Design the right-hand wall of a standing operator console, closed against dust. Use the middle of its foot as datum: y to the rear, z from the floor.

The wall stands on the foot at z = 30. The rear wall's outer face is at y = 112, the door frame's at y = -112. From the frame's top at z = 544 a sloped underside runs forward to y = -170, z = 590, then level to the nose. A lid 2 mm thick covers the top: its outer face passes y = -200, z = 650 and rises 18 degrees to the rear, and its front apron hangs plumb at y = -200. Foam under lid and apron is squeezed to 2.8 mm on your edges.

The door, 3 kg, hangs on this wall's front edge at z = 108 and 468. A thick cable enters by an M25 gland at y = 66, z = 56. Quantity: 40 a year.

The other panels meet this wall at its edges, so it can stay a flat blank: 2 mm DC01, laser cut and welded to floor, rear wall and frame. Flanges would only get in the way of the lid and its foam.

The upper edge runs parallel to the lid, 4.8 mm under its outer face: 2 mm of lid and 2.8 mm of squeezed foam. The front edge stands the same 4.8 mm behind the apron's face, at y = -195.2. The foam is thus pressed evenly round the corner.

Under the overhang the wall reaches 2 mm below the sloped and level underside, which gives a ledge for a fillet weld. The rear top corner has a 3 mm radius.

The gland's hole is 25.5 mm and sits low, so the cable leaves near the floor and doesn't pull on the console.

The part in FreeCAD (millimetres):

```python
"""Console right side, drawn flat and seen from outside: x is the brief's y, y is its z, and z = 0 is the inner face."""

import math
import FreeCAD as App
import Part
from FreeCAD import Vector

SHEET = 2
GASKET_SET = 2.8
PLINTH_H = 30
DESK_D = 224
DESK_NOSE = -200
DESK_NOSE_Z = 650
DESK_SLOPE = 18
APRON = 62
CHIN_Y = -170
CHIN_Z = 542
DESK_GLANDS = (66, 56), (-100, 60)  # y, z on the right side; x, z on the back
EDGE_BREAK = 0.3  # of the cut edges that a hand meets: milled on machined plates, and brushed on the other blanks


def holes(p, d, points):
    """Round holes in the sheet."""
    return p.cut([Part.makeCylinder(d / 2, SHEET + 2, Vector(x, y, -1)) for x, y in points])


def break_edges(p, t=SHEET):
    """Breaks the long edges of a sheet's cut faces."""
    edges = [e for e in p.Edges if isinstance(e.Curve, (Part.Line, Part.LineSegment)) and e.Length > 5 * t]
    return p.makeChamfer(EDGE_BREAK, edges)


def desk_z(y, under=GASKET_SET):
    """The height of what lies so far under the sloped lid: the walls' edges, unless it is given."""
    slope = math.radians(DESK_SLOPE)
    return DESK_NOSE_Z + (y - DESK_NOSE) * math.tan(slope) - (SHEET + under) / math.cos(slope)


APRON_Z = DESK_NOSE_Z - APRON
DESK_EDGE = DESK_NOSE + SHEET + GASKET_SET
glands = DESK_GLANDS[:1]

nose, back = DESK_EDGE, DESK_D / 2
points = [
    Vector(-back, PLINTH_H, 0),
    Vector(back, PLINTH_H, 0),
    Vector(back, desk_z(back), 0),
    Vector(nose, desk_z(nose), 0),
    Vector(nose, APRON_Z, 0),
    Vector(CHIN_Y, APRON_Z, 0),
    Vector(-back, CHIN_Z, 0),
]
p = Part.Face(Part.makePolygon(points + points[:1])).extrude(Vector(0, 0, SHEET))

# The top corner at the back
corner = Vector(back, desk_z(back), SHEET / 2)
p = p.makeFillet(3, [e for e in p.Edges if e.CenterOfMass.distanceToPoint(corner) < 0.01])

p = holes(p, 25.5, glands)
p = break_edges(p)

result = p
Part.show(result)
```
